Design the housing over the robot's camera head. The datum is the pan axis at the base plate's top face; x is forward, y left.

- **Base:** x -60 to 27, y ±53; left of y 31 its front stands back 8 mm. M2.5 screws from below at (-55, ±49.5), (20.5, -49.5) and (14, 48.5).
- **Contents:** 72 mm high, giving off about 10 W.
- **Front:** glass 73.8 x 70.8 x 2 mm, centred at y -11, height 40.5, over a 1.5 mm instrument panel of 69.8 x 66.8. The glass's frame has eight M2 screws, at (±39.7, ±22) and (±22, ±38.2) from the glass's centre. Two 2 mm rivets hold the panel, at y -30 and 8, height 12.5.
- **Stepped front:** two 12 mm sensors at y 41, heights 22 and 55.
- **Rear:** an M16 socket at y 41, height 35, and an M6 breather at y 41, height 64.
- **Top:** an M4 knob with a 9 mm collar at (8, 25), a small latch on M2.5 screws at (-40, 14) and (-32, 14), and an M3 screw in the right side at x 21, height 81, hold light tools.

IP67, and light, as it rides on a long arm. 300 a year.

At 300 a year a die for this shell wouldn't pay, so I mill it from a 6061 billet, from all six sides. That also gives true seats for the glass.

The cavity opens downward. Its side walls are 2.5 mm thick, and 10 mm corner radii leave solid metal for the base screws. The roof is stepped: 2.5 mm at the rear, 4 mm farther forward, and thick round the knob, whose thread stays blind. The latch's screws go through and need sealing.

The front is cut in steps. The glass lies in a recess 74.2 x 71.2 mm and 2.3 mm deep, the instrument panel in a smaller one behind it, and an opening leads on into the cavity. A low brow stands 5 mm above the roof at the front edge. The fillet at its foot starts at x 10.65, while the knob's collar reaches x 12.5 and would ride up on it by 0.16 mm. So the knob's hole has a 10 mm spot face, sunk 0.1 mm into the roof to give the collar one flat seat.

Nine upright slots at the rear leave cooling fins over a 2 mm wall. The socket and breather sit beside them, where the metal is whole. The shell is anodised.

The part in CadQuery (millimetres):

```python
"""Head shell, upright: x forward, y left, z up the pan axis. z = 0 lies 40 mm below the base plate's top face, so heights here are 40 more than in the brief."""

import cadquery as cq

BOND = 0.1
PITCH = {2: 0.4, 2.5: 0.45, 3: 0.5, 4: 0.7, 5: 0.8, 6: 1, 8: 1.25, 16: 1.5}
HEAD_FRONT = 27
HEAD_REAR = -76
HEAD_Y = 53
HEAD_FLOOR = 40
HEAD_TOP = 121
WINDOW_Y = -11
WINDOW_Z = 80.5
BEZEL_SCREWS = [(WINDOW_Y + y, WINDOW_Z + z) for a, b in ((39.7, 22), (22, 38.2)) for y in (-a, a) for z in (-b, b)]
HEAD_SCREWS = [(-55, -49.5), (-55, 49.5), (20.5, -49.5), (14, 48.5)]
BROW_SCREW, HEAD_LATCH, LATCH_SCREWS = (HEAD_FRONT - 6, -HEAD_Y, HEAD_TOP), (-25, 14), [(-15, 0), (-7, 0)]  # with the knob, they hold a tool on the head
FACE_RIVETS = [(WINDOW_Y + y, 52.5) for y in (-19, 19)]
HEAD_KNOB = (8, 25)


def block(x0, x1, y0, y1, z0, z1, radius=0):
    body = cq.Workplane("XY", origin=(x0, y0, z0)).rect(x1 - x0, y1 - y0, centered=False).extrude(z1 - z0)
    return body.edges("|Z").fillet(radius) if radius else body


def holes(face, d, depth, points=((0, 0),)):
    """Holes from points on a workplane that looks out of the material."""
    return face.pushPoints(points).circle(d / 2).extrude(-depth)


def tapped(face, size, depth, points=((0, 0),)):
    core = holes(face, size - PITCH[size], depth + 2 * PITCH[size], points)
    return holes(face, size, depth, points).union(core)


def window(width, height, radius, depth, rise=0):
    return (
        cq.Workplane("YZ", origin=(HEAD_FRONT, WINDOW_Y, WINDOW_Z + rise))
        .rect(width, height)
        .extrude(-depth)
        .edges("|X")
        .fillet(radius)
    )


HEAD_PORT, HEAD_SENSORS, HEAD_VENT = (41, 75), [(41, 62), (41, 95)], (-61, 41, 104)

step, back, fins = HEAD_TOP - 6, HEAD_VENT[0], -58.5
inner = fins + 2
near = cq.selectors.NearestToPointSelector

part = (
    cq.Workplane("XZ")
    .polyline([(HEAD_FRONT, HEAD_FLOOR), (HEAD_FRONT, HEAD_TOP + 3), (HEAD_FRONT - 2, HEAD_TOP + 5), (HEAD_FRONT - 7, HEAD_TOP + 5), (HEAD_FRONT - 12, HEAD_TOP),
               (back, HEAD_TOP), (back, 93), (HEAD_REAR, 93), (HEAD_REAR, 57), (-60, HEAD_FLOOR)])
    .close()
    .extrude(HEAD_Y, both=True)
)
part = part.edges("|Y").edges(near((HEAD_FRONT - 12, 0, HEAD_TOP))).fillet(10.5)
part = part.edges("|Y").edges(near((back, 0, HEAD_TOP)) + near((HEAD_REAR, 0, 57))).fillet(4)

part = part.cut(block(HEAD_FRONT - 8, 40, 31, 60, 0, HEAD_TOP + 5))
part = part.cut(block(-80, 40, 31, 60, step, HEAD_TOP + 5))
for k in range(9):
    part = part.cut(block(-80, fins, -48.5 + 8.5 * k, -44.2 + 8.5 * k, HEAD_FLOOR, HEAD_TOP))

part = (
    part.cut(block(inner, HEAD_FRONT - 7, 2.5 - HEAD_Y, 28.5, HEAD_FLOOR, step - 2.5, 10))
    .cut(block(inner, HEAD_FRONT - 7, 2.5 - HEAD_Y, HEAD_KNOB[1] - 5, HEAD_FLOOR, HEAD_TOP - 4, 10))  # the roof stays thick round the knob's blind hole
    .cut(block(inner, 2, 2.5 - HEAD_Y, 28.5, HEAD_FLOOR, HEAD_TOP - 2.5, 10))
    .cut(block(inner, HEAD_FRONT - 13, 0, HEAD_Y - 2.5, HEAD_FLOOR, step - 2.5, 10))
    .cut(window(74.2, 71.2, 3.1, 2.3))
    .cut(window(70.2, 67.2, 3.1, 6))
    .cut(window(64, 55, 5.5, 17, rise=3))
)

front = cq.Workplane("YZ", origin=(HEAD_FRONT, 0, 0))
floor = cq.Workplane("YX", origin=(0, 0, HEAD_FLOOR))
port = cq.Workplane("ZY", origin=(HEAD_REAR, *HEAD_PORT))
part = (
    part.cut(holes(front, 2.1, 12, FACE_RIVETS))
    .cut(tapped(cq.Workplane("XZ", origin=BROW_SCREW), 3, 7))
    .cut(holes(cq.Workplane("XY", origin=(*HEAD_LATCH, HEAD_TOP)), 2.5, 3, LATCH_SCREWS))
    .cut(tapped(front, 2, 4, BEZEL_SCREWS))
    .cut(tapped(floor, 2.5, 6, [(y, x) for x, y in HEAD_SCREWS]))
    .cut(holes(cq.Workplane("XY", origin=(*HEAD_KNOB, HEAD_TOP + 1)), 10, 1.1))  # spot face: it keeps the knob's collar off the fillet at the brow's foot
    .cut(tapped(cq.Workplane("XY", origin=(*HEAD_KNOB, HEAD_TOP)), 4, 5.1))
    .cut(tapped(port, 16, 13))
    .cut(holes(port, 8, 26))
    .cut(holes(cq.Workplane("ZY", origin=HEAD_VENT), 6, 7))
    .cut(holes(cq.Workplane("YZ", origin=(HEAD_FRONT - 8, 0, 0)), 12 + BOND, 17, HEAD_SENSORS))
)

result = part
```
